The left wheel of a robot vacuum hangs on this swinging arm, which also carries its motor and gears. The datum is the motor's axis at its front face; x runs to the axle, y up, z outboard. The motor is 24.4 mm across and 30.8 mm long, with a 6.4 mm boss and two M2 threads at y ±8.5. The arm pivots about this axis in a 28.4 mm hole of a wall at z -27 to -25.2, and drops 32 degrees. The axle runs at x 57 in two bushes, 6 x 10 x 6 mm; the 70 mm wheel fills z -23.5 to -1.5. Gear pins of 2 mm stand at x 18 and 36. A gear cover screws on at x 11 and 44.7, y ±17; its 6 mm stub on the pivot's axis is the outer journal, in a wall at z 13.3 to 15.1. A spring pulls with 16 N, 29 mm from the pivot at 106 degrees. At full drop the arm must press a switch lever 25 mm above the pivot, ending at z -10, and land on the edge of the hood's roof, at x 1.5 and 20 to 21.8 mm above the pivot. The wheel carries 16 N. 300,000 a year.

Motor, axle and gear pins must keep their distances, so one PC-ABS moulding holds them all. It is a 2 mm plate with everything grown from it.

The motor sits in a sleeve, and the end of that sleeve is the pivot journal, 28.2 mm across. Swinging about the motor's own axis saves a separate pivot and hardly moves the motor's leads.

The bearing boss reaches 13 mm inboard, into the wheel. The wheel's middle plane then lies only 2.5 mm beyond the inner bush's middle, which carries 16 x 11.5 / 9 = 20 N from the robot's weight, or under 0.6 MPa. A boss on the outer side would leave the wheel overhanging.

The gear pins press into blind holes of 1.98 mm. A tongue of the plate takes the spring in a 3 mm hole. A paddle, 3 mm thick and reaching 27 mm from the pivot, leans forward by the same 32 degrees, so at full drop it stands upright, stops the arm and presses the switch.

CAD program (build123d, mm):

```python
"""Left wheel arm."""

import math
from functools import cache
from build123d import *

DRAFT = 1
TALL_DRAFT = 0.6
WALL = 2
ROUND = WALL / 2
PLAY = 0.2  # running play of moulded faces
SMALL_CLEAR = 2.5
LAND = 2.9  # the straight part of a seat; the rest is a tapered lead-in
PIN_D = 2
PIN_SEAT = PIN_D - 0.02
ARM_X, ARM, DROP_ANGLE = 127.5, 57, 32
SMALL_TEETH = 12
WHEEL_TEETH = 48
FINE = 0.6
FIRST_AT = FINE * (SMALL_TEETH + WHEEL_TEETH) / 2
SECOND_AT = 2 * FIRST_AT
FIRST_PIN, SECOND_PIN, SECOND_BOSS = (0, 12), (1.3, 16), 4  # foot and length; both stand in blind holes
CASE_HALF = 20
CASE_SCREWS = [(11, 17), (11, -17), (44.7, 17), (44.7, -17)]
SLEEVE_D = 30
JOURNAL_D = 28.2
SLEEVE_LENGTH = 24.7
LEVER, LEVER_ANGLE, PADDLE, PADDLE_T, PADDLE_X = 29, 106, 27, 3, 114
BUSH, BUSHES_AT = (6, 10, 6), (-4, -13)
HOOD_OUTLINE = [(100.5, -75.5), (142.6, -75.5), (142.6, -41), (148, -37), (148, 23.5), (129.5, 23.5), (129.5, 39), (100.5, 39)]
MOTOR_370 = (24.4, 30.8, 10, 6.4, 1.5)
MOTOR_SCREW = 8.5
ADD, CUT, KEEP = Mode.ADD, Mode.SUBTRACT, Mode.INTERSECT
AXIS = [(0, 0)]
OUTSIDE = 1


def sin(angle):
    return math.sin(math.radians(angle))


def cos(angle):
    return math.cos(math.radians(angle))


def tan(angle):
    return math.tan(math.radians(angle))


def polar(radius, angle, about=(0, 0)):
    return about[0] + radius * cos(angle), about[1] + radius * sin(angle)


def rect(x0, x1, y0, y1, corner=0):
    with BuildSketch() as outline:
        with Locations(((x0 + x1) / 2, (y0 + y1) / 2)):
            RectangleRounded(abs(x1 - x0), abs(y1 - y0), corner) if corner else Rectangle(abs(x1 - x0), abs(y1 - y0))
    return outline.sketch


def disc(diameter, at=(0, 0)):
    with BuildSketch() as outline:
        with Locations(at):
            Circle(diameter / 2)
    return outline.sketch


def oval(length, width, at=(0, 0), angle=0):
    with BuildSketch() as outline:
        with Locations(at):
            SlotOverall(length, width, rotation=angle)
    return outline.sketch


def poly(points, corner=0):
    """A closed outline. A point with four numbers is reached by an arc through the first two."""
    edges = [Edge.make_three_point_arc(a[-2:], b[:2], b[2:]) if len(b) == 4 else Edge.make_line(a[-2:], b) for a, b in zip(points, [*points[1:], points[0]])]
    with BuildSketch() as outline:
        add(Face(Wire(edges)))
        if corner:
            fillet(outline.vertices(), corner)
    return outline.sketch


def wrapped(circles):
    """The outline of a band round circles (x, y, r), listed anticlockwise."""
    ways = [math.degrees(math.atan2(b[1] - a[1], b[0] - a[0]) - math.acos((a[2] - b[2]) / math.dist(a[:2], b[:2]))) for a, b in zip(circles, [*circles[1:], circles[0]])]
    points = []
    for (x, y, r), come, go in zip(circles, [ways[-1], *ways], ways):
        points += [polar(r, come, (x, y)), (*polar(r, come + (go - come) % 360 / 2, (x, y)), *polar(r, go, (x, y)))]
    return poly(points)


def pad(outlines, start, end, draft=0, mode=ADD, on=Plane.XY):
    """Extrudes outlines from one height to another; with draft they narrow on the way."""
    solids = [Solid.extrude(face, (0, 0, end - start)) for outline in (outlines if isinstance(outlines, list) else [outlines]) for face in outline.faces()]
    if draft:
        solids = [solid.draft(solid.faces().sort_by(Axis.Z)[1:-1], Plane.XY if end > start else -Plane.XY, draft) for solid in solids]
    add([on.offset(start).location * solid for solid in solids], mode=mode)


def rods(places, diameter, start, end, draft=0, mode=ADD, on=Plane.XY):
    """Round bosses, pins or holes; with draft they narrow from start to end."""
    length, way = abs(end - start), on.z_dir * math.copysign(1, end - start)
    planes = [Plane(on.from_local_coords((x, y, start)), z_dir=way) for x, y in places]
    add([Solid.make_cone(diameter / 2, diameter / 2 - length * tan(draft), length, p) if draft else Solid.make_cylinder(diameter / 2, length, p) for p in planes], mode=mode)


def turned(profile, places=AXIS, mode=ADD):
    """Revolves a profile of (radius, height) about upright axes."""
    solid = Solid.revolve(Plane.XZ * poly(profile).face(), 360, Axis.Z)
    add([Pos(x, y) * solid for x, y in places], mode=mode)


def corners(part, way, level=None):
    """The sharp INSIDE or OUTSIDE edges of a part; with a level, those that lie at that height."""
    sides = {}
    for face in part.faces():
        for edge in face.edges():
            if level is None or all(abs((edge @ u).Z - level) < 1e-3 for u in (0, 0.5, 1)):
                sides.setdefault(edge, []).append((face.normal_at(edge @ 0.5), edge % 0.5))
    return ShapeList(edge for edge, ((first, along), *other) in sides.items() if other and way * first.cross(other[0][0]).dot(along) > sin(10))


def rooted(places, diameter, foot, top, draft, radius):
    """Bosses with a round root."""
    r, toe, way = diameter / 2, diameter / 2 + radius * tan(45 - draft / 2), math.copysign(1, top - foot)
    at = lambda angle: polar(radius, way * angle, (toe, foot + way * radius))
    turned([(0, foot), (toe, foot), (*at(225), *at(180 + draft)), (r - abs(top - foot) * tan(draft), top), (0, top)], places)


def hollow(outline, mouth, floor, draft, radius=ROUND):
    """Cuts a pocket with a round corner at its floor."""
    with BuildPart() as room:
        pad(outline, mouth, floor, draft)
        fillet(corners(room.part, OUTSIDE, floor), radius)
    add(room.part, mode=CUT)


def case_outline():
    return wrapped([(0, 0, SLEEVE_D / 2 + 0.2), (CASE_SCREWS[0][0], 3 - CASE_HALF, 3), (ARM, 0, CASE_HALF), (CASE_SCREWS[0][0], CASE_HALF - 3, 3)])


@cache
def make_left_wheel_arm():
    eye, end = polar(LEVER, LEVER_ANGLE), HOOD_OUTLINE[0][0] - ARM_X - 1.5
    plate = [case_outline(), wrapped([(0, 0, 6), (*eye, 3.6)])]
    with BuildPart() as arm:
        pad(plate, 0, WALL)
        rods([eye], 3, 0, WALL, mode=CUT)
        # the motor's sleeve is the inner journal
        with BuildPart():
            rooted(AXIS, SLEEVE_D, 0, -SLEEVE_LENGTH, 0.8, ROUND)
            pad(plate, 0, end, mode=KEEP)
        rods(AXIS, JOURNAL_D, -SLEEVE_LENGTH, end, DRAFT)
        pad(Rot(Z=90 + DROP_ANGLE) * rect(10, PADDLE, -PADDLE_T / 2, PADDLE_T / 2), 0, PADDLE_X - ARM_X, TALL_DRAFT)  # stop, and trips the lift switch
        pad(Rot(Z=90 + DROP_ANGLE) * rect(10, PADDLE, -PADDLE_T / 2, PADDLE_T / 2), 0, WALL)
        hollow(disc(MOTOR_370[0] + 0.9), end, 0, TALL_DRAFT, ROUND - PLAY)  # clear of the can's rolled edge
        rods(AXIS, MOTOR_370[3] + 0.1, 0, WALL, mode=CUT)
        rods([(0, MOTOR_SCREW), (0, -MOTOR_SCREW)], 2.2, 0, WALL, mode=CUT)
        # bearing boss for two bushes 6 x 10 x 6
        inner = BUSHES_AT[1]
        rooted([(ARM, 0)], BUSH[1] + 4.4, 0, inner, DRAFT, ROUND)
        r = BUSH[1] / 2
        low, high, grip = inner + BUSH[2], BUSHES_AT[0], r - 0.03
        seats = [(r + 0.3, inner), (r + 0.02, inner + 0.3), (grip, low - LAND), (grip, low), (r - 1, low)]
        seats += [(r - 1.1, high), (grip, high), (grip, high + LAND), (r + 0.02, WALL - 0.3), (r + 0.3, WALL)]
        turned([(0, inner), *seats, (0, WALL)], [(ARM, 0)], CUT)
        pad(oval(8, 4.6, (FIRST_AT - 1.5, 0)), 0, FIRST_PIN[0] - 1, DRAFT)
        rods([(SECOND_AT, 0)], 4.6, WALL, SECOND_BOSS, DRAFT)
        for x, (foot, _) in ((FIRST_AT, FIRST_PIN), (SECOND_AT, SECOND_PIN)):
            rods([(x, 0)], PIN_SEAT, foot, SECOND_BOSS, mode=CUT)
        rods(CASE_SCREWS, SMALL_CLEAR, 0, WALL, mode=CUT)
    return arm.part


result = make_left_wheel_arm()
```
